Please design the driven axle of a small toy truck. All positions are from its middle.

- It turns in two plastic seats of 2.1 mm bore, from 14.4 to 16.4 mm on each side.
- A hub is pressed on each end. The bores are 1.95 mm and blind; they grip over 6 mm and bottom at ±28.25.
- A gear with a 1.95 mm bore and a 4.4 mm long hub is pressed on from one end. It must stop with its hub between 7.9 and 12.3 mm, because it meshes with a pinion there.
- The truck's floor is 4.9 mm above the axis.

A palm on the roof puts 18 N on each wheel, acting at ±33. Hand spinning gives 2 mN m. Salt water may drip on it. Volume: 100,000 a year.

The seats and bores call for a 2 mm rod. The palm load bends it most from seat to seat: 18.2 N × 17.6 mm / 0.785 mm³ = 410 MPa. Soft steel would stay bent, so I use drawn C45 wire, which yields above 500 MPa, with nickel against the brine.

The rod is 56.5 mm long. Since the hubs bottom on its ends, this one length sets their spacing and the axle's end float.

A collar of 3.4 mm diameter, from 7.1 to 7.9 mm, stops the gear, so the press needs no gauge. At 100,000 a year it is upset from the wire itself; turning the whole rod down from 3.4 mm bar would waste most of the steel. The wire is knurled where the gear and hubs grip. Chamfers of 0.3 mm at the ends lead it into the bores.

CAD program (CadQuery, mm):

```python
"""Rear axle."""

import cadquery as cq

WHEEL_W = 15.5
REAR_TRACK = 66
AXLE_D = 2
AXLE_POINT = 0.3
ROD_DEPTH = 3
GEAR_FACE = 2
GEAR_HUB_L = 4.4
GEAR_STOP_D, GEAR_STOP_L = 3.4, 0.8  # a collar on the rod, up to which the gear is pressed
GEAR_X = -11.3


def about(middle, width):
    return (middle - width / 2, middle + width / 2)


def axle_length(track):
    return track - WHEEL_W + 2 * ROD_DEPTH


GEAR_STOP = about(GEAR_FACE / 2 - GEAR_X - GEAR_HUB_L - GEAR_STOP_L / 2, GEAR_STOP_L)
track = REAR_TRACK
stop = GEAR_STOP

# Wire rod along z, knurled where hubs and gear sit; stop is where the gear's collar begins and ends
rod = (
    cq.Workplane("XY")
    .circle(AXLE_D / 2)
    .extrude(axle_length(track) / 2, both=True)
    .faces("<Z or >Z")
    .edges()
    .chamfer(AXLE_POINT)
)
collar = cq.Workplane("XY", origin=(0, 0, stop[0])).circle(GEAR_STOP_D / 2).extrude(stop[1] - stop[0])

result = rod.union(collar)
```
